When the operator leans on one grip, the T joint between our cart's tiller and handlebar must not work loose. Two screws hold it end-on already; design a stiffener for its underside.

The tiller beam is 80 mm wide. The handlebar is 40 mm wide and lies across the beam's end, with both undersides level. From the middle of the beam's end face, M8 nuts sit in the beam 17 and 47 mm back, 20 mm to each side. In the handlebar they sit 20 mm beyond the end face, 75 mm to each side.

Count on 300 N down at the middle of a grip, 270 mm off the centre line. Hands need the bar free from 200 mm outwards. Outdoor use, 5 a year.

The lean makes 300 x 0.27 = 81 N m. The outer nuts are 150 mm apart, so each takes 81 / 0.15 = 540 N.

A flat plate under both members carries this across. It is 80 mm wide along the beam and flares to 190 mm under the handlebar, so it covers the outer nuts and ends well short of the hands. The flare follows the load from the beam's screws to the bar's, with a 20 mm radius where it starts.

It is 10 mm 6061-T6. Between a beam screw and an outer screw, 540 x 55 / (89 x 10² / 6) = 20 MPa. That is low, and the thickness serves stiffness, which is what keeps the joint tight.

Laser cutting gives the outline and all six 9 mm holes in one go; the plate then needs only deburring, so that it lies flat under both members.

The part in CadQuery (millimetres):

```python
"""Handlebar gusset. Under beam and handlebar, it takes a lean on one grip.
x runs along the beam, whose end face lies at x = 782, and y across it from its middle; the top face, z = 10, lies against both undersides."""

import cadquery as cq

CLEARANCE = {3: 3.4, 4: 4.5, 5: 5.5, 6: 6.6, 8: 9, 10: 11}
GRID = 40
TILLER_SPAN = (-70, 782)
GUSSET_T = 10
HANDLEBAR_GUSSET_U, HANDLEBAR_GUSSET_Y = (735, 765), (-75, 75)


def both(half):
    return -half, half


HANDLEBAR_U = TILLER_SPAN[1] + GRID / 2
HANDLEBAR_SCREWS = [*[(u, y) for u in HANDLEBAR_GUSSET_U for y in both(GRID / 2)], *[(HANDLEBAR_U, y) for y in HANDLEBAR_GUSSET_Y]]

front, tip = HANDLEBAR_GUSSET_U[0] - GRID / 2, HANDLEBAR_GUSSET_Y[1] + GRID / 2
half = [(front, GRID, 5), (front + GRID / 2, GRID, 20), (TILLER_SPAN[1], tip, 10), (TILLER_SPAN[1] + GRID, tip, 5)]

blank = (
    cq.Workplane("XY")
    .polyline([*[(u, y) for u, y, r in half], *[(u, -y) for u, y, r in half[::-1]]])
    .close()
    .extrude(GUSSET_T)
)
for u, y, r in half:
    blank = blank.edges("|Z").filter(lambda e: abs(e.Center().x - u) < 0.01).fillet(r)

result = (
    blank.faces(">Z")
    .workplane(origin=(0, 0, GUSSET_T))
    .pushPoints(HANDLEBAR_SCREWS)
    .hole(CLEARANCE[8])
)
```
